A floor-standing spindle sander, built 1,500 times a year, needs the front of its cabinet in one piece with the front half of the left side and the front jamb of a door on the right. From the spindle axis and the base's top, it shares its outline with the head and stands out 5 mm beyond the edge of the base's top: sides at 186 mm, front corners at 183 mm with bevels 20 mm wide and 22 mm deep, and a front bowed to 1,700 mm radius; it encloses a floor plate and a top frame whose upper face is 600 mm up, and meets the back half level with the axis. The door opening begins 136 mm ahead of the axis, with a door 15 mm deep and 3 mm stops behind it, a switch pocket of 72 × 160 mm with a 1 mm fillet behind its rim enters on the centre line 499 mm up, and the piece carries 500 N in a dusty workshop.

I fold this from 1.5 mm DC01 sheet, laser cut and then rolled to its bow, because that needs no tool of its own at 1,500 a year. Strength doesn't set the thickness: about 600 mm of sheet, less the 74 mm window, carries 500 / (526 × 1.5) = 0.6 MPa.

The shell is 599 mm high, so the top frame stands 1 mm proud and the head rests on the frame, not on a thin edge. The window is 74 × 162 mm, 1 mm larger all round than the switch pocket, so the fillet behind the pocket's rim centres it. At the door the sheet turns in by 20 mm, which takes the door's 15 mm and the 3 mm stops behind it. Outline and window have their edges broken by 0.3 mm, since hands meet them. The piece is welded to its neighbours and powder coated with them.

The part in CadQuery (millimetres):

```python
"""Cabinet front."""

import cadquery as cq

EDGE_BREAK = 0.3  # on cut edges of sheet that a hand meets
BASE_H = 59
CAB_X, CAB_Y, CAB_H = 186, 183, 599  # half width, half depth, height of the shell
BEVEL_X, BEVEL_Y = 20, 22
BOW_PEAK, BOW_R = 15, 1700  # the front's two tangents meet BOW_PEAK ahead of its corners
SKIN = 1.5
SHEET = 2
OPENING_Y = 136
JAMB = 20
SWITCH_Z = 558
PLASTIC = 2
POCKET_W = 72
POCKET_H = 160
POCKET_R = 5
MOULD_R = PLASTIC / 2  # inside corners of the switch plate and box


def inset(points, by):
    """The same open line moved to its left, which is the inside of its bends."""
    directions = [(cq.Vector(*b[:2]) - cq.Vector(*a[:2])).normalized() for a, b in zip(points, points[1:])]
    moved = []
    for k, (u, v, *radius) in enumerate(points):
        before = directions[max(k - 1, 0)]
        after = directions[min(k, len(directions) - 1)]
        step = (before + after) * (by / (1 + before.dot(after)))
        moved.append((u - step.y, v + step.x, *[r - by for r in radius]))
    return moved


def folded(points, thickness):
    """The section of a bent sheet, whose metal lies to the left of the line; a third number rounds that corner."""
    section = points + inset(points, thickness)[::-1]
    sketch = cq.Sketch().polygon([p[:2] for p in section + section[:1]])
    for u, v, *radius in section:
        if radius:
            corner = cq.selectors.NearestToPointSelector((u, v, 0))
            sketch = sketch.reset().vertices(corner).fillet(radius[0])
    return sketch.reset()


FOLD = 2 * SKIN


def cabinet_front():
    line = [
        (-CAB_X, 0),
        (-CAB_X, BEVEL_Y - CAB_Y, FOLD),
        (BEVEL_X - CAB_X, -CAB_Y, FOLD),
        (0, -CAB_Y - BOW_PEAK, BOW_R),
        (CAB_X - BEVEL_X, -CAB_Y, FOLD),
        (CAB_X, BEVEL_Y - CAB_Y, FOLD),
        (CAB_X, -OPENING_Y, FOLD),
        (CAB_X - JAMB, -OPENING_Y),
    ]
    shell = cq.Workplane("XY").placeSketch(folded(line, SKIN)).extrude(CAB_H)
    # the fillet behind the switch plate's rim centres the plate in this window
    window = (
        cq.Workplane("XZ", origin=(0, 2 * SHEET - CAB_Y, SWITCH_Z - BASE_H))
        .rect(POCKET_W + 2 * MOULD_R, POCKET_H + 2 * MOULD_R)
        .extrude(BOW_PEAK)
        .edges("|Y")
        .fillet(POCKET_R + MOULD_R)
    )
    return shell.cut(window)


sheet = cabinet_front()
thickness = SKIN

jamb_end = cq.selectors.BoxSelector(
    (CAB_X - JAMB - 1, -OPENING_Y - SKIN - 1, 0),
    (CAB_X - JAMB + 1, -OPENING_Y + 1, CAB_H),
)
window_rims = cq.selectors.BoxSelector(
    (-POCKET_W, -CAB_Y - BOW_PEAK, SWITCH_Z - BASE_H - POCKET_H / 2 - 5),
    (POCKET_W, -CAB_Y, SWITCH_Z - BASE_H + POCKET_H / 2 + 5),
)

result = (
    sheet.edges("<Z or >Z")
    .add(sheet.faces(">Y").edges("|Z"))
    .add(sheet.edges(jamb_end))
    .add(sheet.edges(window_rims))
    .filter(lambda edge: edge.Length() > thickness + EDGE_BREAK)
    .chamfer(EDGE_BREAK)
)
```
